Just past a robot's elbow, this ring connects a cast elbow piece to the forearm tube. Nearly all of the elbow's moment passes through it: 330 N·m held, 459 at peak.

Along the forearm from the casting's shoulder, z 0:
- The casting's spigot is Ø89.9 and 24.5 long, with a Ø74 bore and an outside of Ø104. Twelve radial M6 threads lie at z 12.5, half a pitch off the dowel. A Ø4 dowel stands 4 mm out of its end at radius 41. Retaining compound fills the fit.
- The forearm tube starts at z 30. It is Ø104 outside and Ø96 inside for 40 mm, bonded, with eight M4 countersunk screws at z 50, these too half a pitch off the dowel.
- A flush rubber band hides the M6 heads.
- Wires pass the bore.

Environment: dusty hall. Quantity: 300 a year.

Casting and tube are both 104 mm outside, so the ring stays cylindrical and flush between them, with no neck.

The wall round the socket is the weak place. Under the band's groove it measures 102 mm outside and 90 inside, with a section modulus of 41,000 mm³. Even if the twelve countersunk holes took half of that, the peak of 459 N·m makes 22 MPa. Turned 6061-T6 carries this easily.

The socket is 25 mm deep, so the spigot's end stays 0.5 mm off its floor and the shoulders meet. A blind hole in the floor receives the dowel.

Inside the tube the tail is 95.8 mm across, 0.2 under the tube for adhesive, and 36 long. Its bore simply continues the casting's 74 mm. That leaves a 10.9 mm wall, with long threads for the M4 screws, and a straight way for the wires.

It is turned from thick tube, drilled and tapped.

The part in FreeCAD (millimetres):

```python
"""Root tube adapter."""

import math
import FreeCAD as App
import Part
from FreeCAD import Vector

LEAD_IN, EDGE_BREAK = 0.5, 0.3  # the latter on cut edges that a hand meets
BOND = 0.2  # on the diameter of a bonded seat
HEAD_SUNK = 0.3
CLEARANCE = {6: 6.6}
SUNK_HEAD = 2.24  # ISO 10642, times the thread

radius = 52
ring_h = 28  # the output flange as seen outside
socket_d = 90
socket_depth = 25
spigot_bore = 74
ring_screws = (12, 6)  # count, thread
dowel_d = 4

BAND_T, BAND_MARGIN = 1, 2
DOWEL_OUT = 4
TUBE_WALL, TUBE_LAND, TUBE_SCREWS = 4, 40, (8, 4)  # wall and screws
tube_d, neck = 104, 2


def around(d, count, z):
    """Places that look out of a cylinder, half a pitch off the x axis."""
    places = []
    for k in range(count):
        angle = math.radians(360 * (k + 0.5) / count)
        out = Vector(math.cos(angle), math.sin(angle), 0)
        places.append((out * (d / 2) + Vector(0, 0, z), out))
    return places


def chamfered(points):
    """A closed outline; a third number breaks that corner."""
    outline = []
    for before, corner, after in zip(points[-1:] + points[:-1], points, points[1:] + points[:1]):
        if len(corner) == 2:
            outline.append(corner)
            continue
        for other in (before, after):
            share = corner[2] / math.hypot(other[0] - corner[0], other[1] - corner[1])
            outline.append((corner[0] + (other[0] - corner[0]) * share, corner[1] + (other[1] - corner[1]) * share))
    return outline


def turn(profile):
    """Revolves a half section of (radius, z) points."""
    points = [Vector(r, 0, z) for r, z in chamfered(profile)]
    face = Part.Face(Part.makePolygon(points + points[:1]))
    return face.revolve(Vector(0, 0, 0), Vector(0, 0, 1), 360)


def drill(places, d, depth, countersink=0, start=0.25):
    """Each cut starts a little over the face, which may be round."""
    cuts = []
    for at, out in places:
        top, inward = at + out * start, out * -1
        cuts.append(Part.makeCylinder(d / 2, depth + start, top, inward))
        if countersink:
            head = countersink / 2 + start
            cuts.append(Part.makeCone(head, 1, head - 1, top, inward))
    return cuts


tube_start = ring_h + neck
seat_d = tube_d - 2 * TUBE_WALL - BOND
seat, bore = seat_d / 2, spigot_bore / 2
band_start, band_end = BAND_MARGIN, socket_depth - BAND_MARGIN
band_r = radius - BAND_T

# From the socket's floor round its mouth and past the band's groove.
socket_edge = [(socket_d / 2, socket_depth), (socket_d / 2, 0, LEAD_IN), (radius, 0, LEAD_IN),
               (radius, band_start, EDGE_BREAK), (band_r, band_start),
               (band_r, band_end), (radius, band_end, EDGE_BREAK)]
body = turn([(bore, socket_depth), *socket_edge, (radius, tube_start, LEAD_IN), (seat, tube_start),
             (seat, tube_start + TUBE_LAND - 4, 1), (bore, tube_start + TUBE_LAND - 4, 1)])

dowel_place = (Vector((socket_d + spigot_bore) / 4, 0, socket_depth), Vector(0, 0, -1))
count, thread = ring_screws
holes = drill([dowel_place], dowel_d + 0.1, DOWEL_OUT)
holes += drill(around(2 * band_r, count, socket_depth / 2), CLEARANCE[thread], band_r - socket_d / 2 + 0.5,
               countersink=SUNK_HEAD * thread + 2 * HEAD_SUNK)
holes += drill(around(seat_d, TUBE_SCREWS[0], tube_start + TUBE_LAND / 2), TUBE_SCREWS[1], 12)

result = body.cut(holes)
Part.show(result)
```
